We need the pinion for a small brushless motor that runs at 23,600 rpm and gives 20.7 mN·m when stalled. Distances are from the motor's front face.

The shaft is 1.5 mm across and ends at 3.8 mm. From 1.5 mm to its end it has a flat, 0.6 mm from the axis. The motor's nose reaches 1.0 mm.

The pinion drives a wheel of module 0.3, 52 teeth, shift −0.5 and 20° pressure angle, with centres of 9.15 mm, lying from 2.5 to 3.5 mm. All round, apart from the opening for that wheel, a fixed bore of 4.02 mm encloses the pinion. The motor goes in with the pinion already on it.

We make 5,000 a year, and module 0.3 is our finest hob. The pinion must not slip or work loose under repeated stalls and reversals.

The centres leave 61 − 52 = 9 teeth. So few would be undercut, so I shift them by +0.5, and shorten the tips by 0.05 mm to keep a land on them. The pinion is then 3.5 mm across and goes through the 4.02 mm bore with 0.26 mm all round.

A round bore would rely on adhesive alone. I broach the bore to the shaft's flatted shape with 0.01 mm play. The flat carries the torque, and retaining compound stops it from working loose.

Under the teeth only 0.37 mm of metal is left round the bore. The part is 16MnCr5 with a shallow hardened case: hard flanks for the fastest mesh, and a tough core in that thin ring.

It is 2.3 mm long, the full length of the flat, and covers the 1 mm wheel with room on both sides.

CAD program (CadQuery, mm):

```python
"""Motor pinion. z = 0 is its end towards the motor, 1.5 mm from the motor's front face; z points away from the motor."""

import math
import cadquery as cq

MODULE, TEETH, SHIFT = 0.3, 9, 0.5
THINNING, TOPPING = 0.01, 0.05  # thinning gives the backlash; topping keeps a land on the tips
PRESSURE_ANGLE = 20

TIP_RADIUS = MODULE * (TEETH / 2 + SHIFT + 1) - TOPPING
ROOT_RADIUS = MODULE * (TEETH / 2 + SHIFT - 1.25)

MOTOR_SHAFT = 1.5
MOTOR_FLAT = 0.6
MOTOR_PINION_FACE, MOTOR_PINION_PLAY = 2.3, 0.01


def polar(radius, angle):
    return radius * math.cos(math.radians(angle)), radius * math.sin(math.radians(angle))


def flank(inner, outer):
    """Points (radius, degrees from the tooth's middle) on one involute flank, from the radius inner or the base circle outward."""
    alpha, pitch = math.radians(PRESSURE_ANGLE), MODULE * TEETH / 2
    base = pitch * math.cos(alpha)
    half = (MODULE * (math.pi / 2 + 2 * SHIFT * math.tan(alpha)) - THINNING) / (2 * pitch) + math.tan(alpha) - alpha
    first, last = (math.sqrt(max((r / base) ** 2 - 1, 0)) for r in (inner, outer))
    rolls = [math.sqrt(first**2 + (last**2 - first**2) * k / 4) for k in range(5)]
    return [(base * math.hypot(1, t), math.degrees(half - t + math.atan(t))) for t in rolls]


def toothed_outline():
    """Involute teeth between the root and tip radii; one tooth lies on +x."""
    inner, outer, step = ROOT_RADIUS, TIP_RADIUS, 360 / TEETH
    side = flank(inner, outer)
    (start, foot), (_, crest) = side[0], side[-1]
    outline = cq.Workplane("XY").moveTo(*polar(inner, -foot))
    for middle in (k * step for k in range(TEETH)):
        rising = [polar(r, middle - a) for r, a in side]
        falling = [polar(r, middle + a) for r, a in reversed(side)]
        outline = (
            outline.lineTo(*polar(start, middle - foot))
            .spline(rising[1:], includeCurrent=True)
            .threePointArc(polar(outer, middle), polar(outer, middle + crest))
            .spline(falling[1:], includeCurrent=True)
            .lineTo(*polar(inner, middle + foot))
            .threePointArc(polar(inner, middle + step / 2), polar(inner, middle + step - foot))
        )
    return outline.close()


def flatted_bore_outline():
    """The motor pinion's bore, for the flatted motor shaft."""
    radius, flat = MOTOR_SHAFT / 2 + MOTOR_PINION_PLAY, MOTOR_FLAT + MOTOR_PINION_PLAY
    half = math.sqrt(radius**2 - flat**2)
    return (
        cq.Workplane("XY")
        .moveTo(flat, -half)
        .lineTo(flat, half)
        .threePointArc((-radius, 0), (flat, -half))
        .close()
    )


result = toothed_outline().extrude(MOTOR_PINION_FACE).cut(flatted_bore_outline().extrude(MOTOR_PINION_FACE))
```
